- Task: keep the camera window of an underwater drone in its seat, and finish the nose. It should come off by hand if the glass is scratched.
- Datum: the front face of the pressure housing, z forward.
- Window port: M50 x 1 external thread, z 8 to 17.7.
- Window: 42 mm across, front face at z 17.5, with a rubber ring on it, 36 to 42 mm across and 0.6 mm thick.
- Plastic nose of the hull: 55 mm hole, 60 mm outside, front face at z 14.
- The lens sees about 48 degrees to each side in water.
- The sea pushes the glass inward. Outward, up to 0.07 MPa inside the housing can push it with about 100 N.
- Salt water, knocks against quay walls. 3,000 a year.

Since the sea holds the glass in, the bezel only has to resist 100 N and squeeze the rubber. Its shape follows from view, grip and knocks instead.

It is turned from 6061-T6 and hard anodised. A 3 mm lip presses on the rubber ring at z 18, which squeezes it from 0.6 to 0.5 mm. The eye in the lip is 35 mm wide and opens at 45 degrees to 39 mm at the front, to keep out of the wide picture.

The M50 x 1 thread is 6.5 mm long, and a relief behind the lip lets the threading tool run out. The 54 mm skirt enters the hull's hole with 0.5 mm to spare all round. In front of it the rim grows to 58 mm and covers that gap, 0.6 mm clear of the plastic, so that the bezel tightens on the rubber and not on the hull. Sixty shallow flutes, milled into the rim, give wet fingers a grip.

CAD program (CadQuery, mm):

```python
"""Nose bezel."""

import cadquery as cq

PORT_D = 50
WINDOW_T = 6
WINDOW_Z = 11.5
CUSHION = 0.5
BEZEL_D, BEZEL_SKIRT_D, BEZEL_Z, BEZEL_RIM_Z, BEZEL_TOP, BEZEL_EYE_D = 58, 54, 9, 14.6, 21, 35
BEZEL_LIP_Z, BEZEL_RELIEF = WINDOW_Z + WINDOW_T + CUSHION, 2.5
BEZEL_FLUTES, BEZEL_FLUTE_D, BEZEL_FLUTE_R = 60, 1.5, 29.2


def turned(points):
    """A (radius, z) profile turned about Z."""
    return cq.Workplane("XZ").polyline(points).close().revolve(360, (0, 0, 0), (0, 1, 0))


bezel = turned([
    (PORT_D / 2, BEZEL_Z),
    (BEZEL_SKIRT_D / 2, BEZEL_Z),
    (BEZEL_SKIRT_D / 2, BEZEL_RIM_Z),
    (BEZEL_D / 2, BEZEL_RIM_Z),
    (BEZEL_D / 2, BEZEL_TOP - 1),
    (BEZEL_D / 2 - 1, BEZEL_TOP),
    (BEZEL_EYE_D / 2 + 2, BEZEL_TOP),
    (BEZEL_EYE_D / 2, BEZEL_TOP - 2),
    (BEZEL_EYE_D / 2, BEZEL_LIP_Z),
    (PORT_D / 2 + 0.2, BEZEL_LIP_Z),
    (PORT_D / 2 + 0.2, BEZEL_LIP_Z - BEZEL_RELIEF),
    (PORT_D / 2, BEZEL_LIP_Z - BEZEL_RELIEF),
])

flutes = (
    cq.Workplane("XY")
    .workplane(offset=BEZEL_RIM_Z - 1)
    .polarArray(BEZEL_FLUTE_R, 0, 360, BEZEL_FLUTES)
    .circle(BEZEL_FLUTE_D / 2)
    .extrude(BEZEL_TOP - BEZEL_RIM_Z + 2)
)

result = bezel.cut(flutes)
```
